A track frame is a channel, open below, with rollers between its two walls. This part holds the walls at their distance.

- The walls' inner faces are 168 mm apart, give or take 1 mm.
- Each wall is 6 mm thick and has a 17.5 mm hole on the part's axis for an M16 screw from outside.
- Loose shims, 17 x 30 mm and 0.2 to 2 thick, are at hand for both ends.
- Side load from the track: up to 3 kN, pushing the walls apart or together.
- The nearest roller's rim passes 30 mm from the axis.
- Over the bar nearest the plow lies the track's recoil spring; its coils pass 17.5 mm above the axis.
- It sits in mud and spray, and must come out for service.
- 240 are needed a year.

The distance between folded walls scatters by a millimetre either way, and a bar cut to 168 would either not go in or pull the walls together. I make it 166 long and fill the rest with shims, nominally 1 mm at each end.

It is a plain round bar, turned from bright C45 and zinc plated, with an M16 thread 28 deep in each end. Screws from outside clamp it, so it can be taken out again.

The diameter of 27 mm follows from the wall's hole: after the 1 mm chamfers the end face is a ring from 18 to 25 across, which leaves 3.5 mm of bearing round the 17.5 hole. The load itself asks for little: 3,000 N on that ring, 236 mm², is 13 MPa. At a radius of 13.5 the bar stays more than 16 mm from the nearest roller, but only 4 mm from the recoil spring, so it should not be made thicker.

CAD program (FreeCAD, mm):

```python
"""Tie bar."""

import FreeCAD as App
import Part
from FreeCAD import Vector

LEAD_IN = 1
END_SHIM = 1  # the bar is 2 shorter than the gap between the folded walls; a shim at each end is chosen to fill what is left
AXLE_TAP = 28  # depth of the M16 thread in each end
BEAM_HALF = 90
BEAM_T = 6

end = BEAM_HALF - BEAM_T - END_SHIM
part = Part.makeCylinder(27 / 2, 2 * end, Vector(0, 0, -end))
for z in (-end, end - AXLE_TAP):
    part = part.cut(Part.makeCylinder(16 / 2, AXLE_TAP, Vector(0, 0, z)))  # M16 ends

# lead-in chamfers
rims = [e for e in part.Edges if abs(abs(e.CenterOfMass.z) - end) < 1e-4]
part = part.makeChamfer(LEAD_IN, rims)

result = part
Part.show(result)
```
